- Carries two clamps for a cable conduit that crosses in front of a robot's elbow housing.
- Datum: the housing's upright front wall is x = 0; z = 0 is the level on which the clamps stand; y runs along the wall.
- Wall threads: two M8, 16 deep, at y = -3 and y = 27, both at z = 30.
- Clamps: centred at x = 84, at y = 8 and y = -72. Each has a foot 108 × 32 and two M6 screws 90 apart along x. The conduit runs along y.
- Allow 200 N downward in all at the conduit, for its weight and the arm's motion.
- Splashes and weld spatter.
- Make 400 a year.

Two faces at right angles, one on the wall and one under the clamps, make this a single bend. I laser-cut it from 6 mm S235 and fold it once with an inside radius of 7 mm. Six millimetres also gives the M6 clamp screws a full diameter of thread, so no nuts are needed underneath.

The shelf reaches 144 mm from the wall and runs from y = -98 to 42, so both clamp feet rest fully on it. The upright leg is only 60 mm wide, round the two wall screws, and the sheet beside it is cut back to x = 25.

The bend carries the load: 200 N × 78 mm = 15.6 Nm on a section of 60 × 6 mm, or 43 MPa. Midway between the clamps is y = -32, 44 mm to the side of the leg's middle, so the load also twists the section: 200 N × 44 mm = 8.8 Nm, or 13 MPa of shear. Together that is about 49 MPa, against a yield strength of 235 MPa. The leg points up, so the load presses its foot against the wall and the screws above hold it back.

The part in CadQuery (millimetres):

```python
"""Conduit shelf. Here z = 0 is its underside, 6 mm below the brief's level on which the clamps stand; x and y are the brief's."""

import cadquery as cq

CLEARANCE = {3: 3.4, 4: 4.5, 5: 5.5, 6: 6.6, 8: 9, 10: 11, 12: 13.5, 16: 17.5, 20: 24}
GEARBOX_FRONT = 335
CLAMP_SCREWS = 90
SHEET = 6
SHELF_OUT, SHELF_SIDES, SHELF_UP, ELBOW_CLAMP = 144, (-98, 42), 50, 416

CLAMP_SPOTS = [(s * CLAMP_SCREWS / 2, 0) for s in (1, -1)]
SHELF_SPOTS = [(y, SHELF_UP - 14) for y in (-3, 27)]
SHELF_BEND, SHELF_ROOT = 7, -18
SHELF_FLAT = SHELF_BEND + SHEET
SHELF_CLAMPS = [(ELBOW_CLAMP - GEARBOX_FRONT + 3, y) for y in (8, -72)]
SHELF_OUTLINE = [
    (SHELF_FLAT, SHELF_ROOT),
    (SHELF_FLAT + 12, SHELF_ROOT),
    (SHELF_FLAT + 12, SHELF_SIDES[0]),
    (SHELF_OUT, SHELF_SIDES[0]),
    (SHELF_OUT, SHELF_SIDES[1]),
    (SHELF_FLAT, SHELF_SIDES[1]),
]

# Flat sheet, with its outer corners and the inner corner at the root rounded
plate = (
    cq.Workplane("XY")
    .polyline(SHELF_OUTLINE)
    .close()
    .extrude(SHEET)
    .edges("|Z and (>X or <Y)")
    .fillet(6)
    .edges(cq.selectors.NearestToPointSelector((SHELF_FLAT + 12, SHELF_ROOT, SHEET / 2)))
    .fillet(4)
)

# Bend and upright flange
flange = (
    cq.Workplane("XZ", origin=(0, SHELF_SIDES[1], 0))
    .moveTo(0, SHELF_UP)
    .lineTo(0, SHELF_FLAT)
    .tangentArcPoint((SHELF_FLAT, 0), relative=False)
    .lineTo(SHELF_FLAT + 1, 0)
    .lineTo(SHELF_FLAT + 1, SHEET)
    .lineTo(SHELF_FLAT, SHEET)
    .tangentArcPoint((SHEET, SHELF_FLAT), relative=False)
    .lineTo(SHEET, SHELF_UP)
    .close()
    .extrude(SHELF_SIDES[1] - SHELF_ROOT)
)

# Clearance holes for M8 through the flange
flange_holes = (
    cq.Workplane("YZ", origin=(-1, 0, 0))
    .pushPoints(SHELF_SPOTS)
    .circle(CLEARANCE[8] / 2)
    .extrude(SHEET + 2)
)

# M6 tapped holes for the clamps
clamp_holes = (
    cq.Workplane("XY", origin=(0, 0, -1))
    .pushPoints([(x + u, y) for x, y in SHELF_CLAMPS for u, _ in CLAMP_SPOTS])
    .circle(6 / 2)
    .extrude(SHEET + 2)
)

result = plate.union(flange).cut(flange_holes).cut(clamp_holes)
```
